Under each motor plate of a drone hangs a finned, potted controller that needs a cover against knocks, with cooling air through it and no trapped rain; half of the pods fly upside down. Heights count from the arm's axis, lengths from the motor's. The plate is 126 wide and its underside is at +34, with 4 mm holes at 31 ahead and 53 aside, and 50 behind and 39 aside. The controller reaches from 56 behind to 50 ahead, 74 wide at the top and 52 below, down to -30. An arm clamp 66 wide enters from behind, up to 68 from the axis. A lamp 55 x 17 looks out ahead at 81, its top at +43.5. An upper cover meets this part at +44, with flats at 82 ahead, 81 aside and 104 behind; its far end has a 104 mm mouth round the motor's 80 mm foot. 360 a year.

At 360 a year, a faceted cup with this many openings is worth a mould. Glass-filled PA6 stands the controller's warmth and knocks with walls of about 2.5 mm.

The cup widens all the way from its floor at -38 to the rim at +44, so it leaves the mould at the rim. Only the two side gills need slides. Each gill is about 50 x 33 mm and opens in a scooped flank beside the fins.

The controller is potted, so I let water through rather than seal it out. Two 4 mm drains in the floor empty the pod upright; upside down, water runs past the plate's edges into the upper cover and leaves through that cover's mouth, round the motor's foot.

Four wells rise to the plate and end in 3 mm floors, so the screw heads sit deep inside and clamp straight against metal. On the pods that fly upside down, though, the wells stand open to the sky, and with closed walls each would trap about 3 ml of rain, some 50 mm deep, over its screw. So each well has a slot 4 mm wide through its wall on the side towards the controller, from its top at +34 down to +26, past the screw's head, that empties it into the pod; the core forms it without a slide. A 66.4 mm slot takes the arm clamp, and a 56 x 18 mm window the lamp.

The part in CadQuery (millimetres):

```python
"""Pod shell. Faceted cup round the speed controller, with an open scoop in each flank, a panel and a light in the nose. Air and rain pass through it: the controller is potted."""

import math
import cadquery as cq

TAPPING_CLEAR = 4
MOUNT_FROM = -150
MOUNT_TO = -68
MOUNT_HALF = 33
MOUNT_TOP = 34
POD_WALL = 2.5
POD_SEAM = 44
DRAFT = 1
POD_ROWS = [(-38, 64, 28, 41, 42, -26, -60, 30, 16, -3), (-22, 73, 34, 57, 42, -26, -73, 36, 20, 1), (-4, 78, 37, 70, 38, -26, -85, 40, 26, 5),
            (18, 80.5, 38, 78, 34, -31, -96, 42, 35, 7), (POD_SEAM, 82, 38, 81, 33, -38, -104, 44, 44, 8)]
POD_EDGE = 9  # radius at the nose and tail facets
POD_SCREWS = [(x, sy * y) for x, y in ((31, 53), (-50, 39)) for sy in (-1, 1)]
WELL_D = 7.6
WELL_FLOOR = 3
WELL_WALL = 1.8
WELL_SLOT = (4, 8)  # width and height; empties the wells of a pod that flies upside down
SCOOP = [(34, -40), (-6, 4), (-60, 20), (-65, -40)]  # an arch in each flank, open below
GILL = [(14, -28), (-10, -5), (-36, 5), (-36, -28)]  # the opening in each scoop, before the controller's fins
NOSE_PANEL, LENS = (44, 16, 0.8), (56, 18)  # panel: width, top and depth
DRAIN_D, DRAINS_X = 4, (-44, 40)
POD_FLOOR = POD_ROWS[0][0] + POD_WALL
SIDES = (1, -1)


def pod_section(row, inset):
    z, nose, nose_half, beam, front, rear, tail, tail_half, r, _ = row
    half = [(nose - inset, nose_half - inset / 2), (front - inset / 2, beam - inset), (rear + inset / 4, beam - inset), (tail + inset, tail_half - inset * 0.6)]
    corners = half + [(x, -y) for x, y in half[::-1]]

    def at_end(v):
        return v.X < tail + inset + 0.1 or v.X > nose - inset - 0.1

    section = cq.Face.makeFromWires(cq.Wire.makePolygon([cq.Vector(x, y, z) for x, y in corners], close=True))
    section = section.fillet2D(r - inset / 2, [v for v in section.Vertices() if not at_end(v)])
    section = section.fillet2D(POD_EDGE - inset / 4, [v for v in section.Vertices() if at_end(v)])
    return section.outerWire()


def pod_body(inset=0.0, floor=0.0, roof=0.0, scooped=False):
    """The pod's skin, or a skin that lies inset inside it, or inside the floor of its scoops."""
    rows = [list(row) for row in POD_ROWS]
    rows[0][0] += floor
    rows[-1][0] += roof
    return cq.Workplane(obj=cq.Solid.makeLoft([pod_section(row, inset + row[-1] * scooped) for row in rows]))


def scoop(grow):
    """Both flanks' arches, without the strip along the keel."""
    (x0, z0), (x1, z1), (x2, z2), (x3, z3) = SCOOP
    return (
        cq.Workplane("XZ")
        .moveTo(x0 + grow, z0)
        .threePointArc((x1 + 0.6 * grow, z1 + 0.8 * grow), (x2 - grow, z2 + grow))
        .lineTo(x3 - grow, z3)
        .close()
        .extrude(100, both=True)
        .cut(cq.Workplane().box(200, 2 * (MOUNT_HALF + 3), 200))
    )


def drafted(at, d, length):
    """A pin down from a point, that widens by the draft."""
    wider = length * math.tan(math.radians(DRAFT))
    return cq.Workplane(obj=cq.Solid.makeCone(d / 2, d / 2 + wider, length, cq.Vector(*at), cq.Vector(0, 0, -1)))


def notch(x0, x1, width, bottom, top):
    """A slot along x that widens from bottom to top by the draft."""
    wider = abs(top - bottom) * math.tan(math.radians(DRAFT))
    corners = [(-width / 2, bottom), (width / 2, bottom), (width / 2 + wider, top), (-width / 2 - wider, top)]
    return cq.Workplane("YZ", origin=(x0, 0, 0)).polyline(corners).close().extrude(x1 - x0)


def shell_skin():
    skin = (
        pod_body()
        .cut(scoop(0).cut(pod_body(0, -1, 1, True)))
        .cut(notch(50, 100, NOSE_PANEL[0], NOSE_PANEL[1], -50).cut(pod_body(NOSE_PANEL[2], -0.3, 0.3)))
    )
    for x, y in POD_SCREWS:
        skin = skin.cut(drafted((x, y, MOUNT_TOP - WELL_FLOOR), WELL_D, 80))
    return skin


def shell_room():
    inset = POD_WALL + 0.3
    room = (
        pod_body(inset, 0.5, 1)
        .intersect(cq.Workplane(origin=(0, 0, POD_FLOOR)).box(300, 300, 100, centered=(True, True, False)))
        .cut(scoop(POD_WALL).cut(pod_body(inset, -1, 2, True)))
    )
    for x, y in POD_SCREWS:
        room = room.cut(drafted((x, y, MOUNT_TOP), WELL_D + 2 * WELL_WALL, 80))
    return room


def shell_openings():
    """The way for the clamp, the window for the light, the drains and the screw holes."""
    openings = notch(MOUNT_FROM, MOUNT_TO + 1, 2 * MOUNT_HALF + 0.4, -MOUNT_HALF - 1, POD_SEAM + 1)
    openings = openings.union(notch(70, 90, LENS[0], POD_SEAM - LENS[1], POD_SEAM + 1))
    slot = notch(WELL_D / 2 - 0.7, WELL_D / 2 + WELL_WALL + 1, WELL_SLOT[0], MOUNT_TOP - WELL_SLOT[1], MOUNT_TOP + 1)
    for x, y in POD_SCREWS:
        openings = openings.union(slot.rotate((0, 0, 0), (0, 0, 1), -math.copysign(90, y)).translate((x, y, 0)))
    drains = (
        cq.Workplane(origin=(0, 0, POD_FLOOR - POD_WALL))
        .pushPoints([(x, 0) for x in DRAINS_X])
        .circle(DRAIN_D / 2)
        .extrude(POD_WALL + 1)
    )
    screws = (
        cq.Workplane(origin=(0, 0, MOUNT_TOP - WELL_FLOOR))
        .pushPoints(POD_SCREWS)
        .circle(TAPPING_CLEAR / 2)
        .extrude(WELL_FLOOR + 1)
    )
    return openings.union(drains).union(screws)


def gill(side):
    """The opening in one flank; it widens outward by the draft."""
    outline = cq.Wire.makePolygon([cq.Vector(x, side * MOUNT_HALF, z) for x, z in GILL], close=True)
    outline = outline.fillet2D(4, outline.Vertices())
    wider = outline.offset2D(100 * math.tan(math.radians(DRAFT)), "intersection")[0]
    return cq.Workplane(obj=cq.Solid.makeLoft([outline, wider.moved(cq.Location(cq.Vector(0, side * 100, 0)))]))


shell = shell_skin().cut(shell_room()).cut(shell_openings())
for side in SIDES:
    shell = shell.cut(gill(side))

result = shell
```
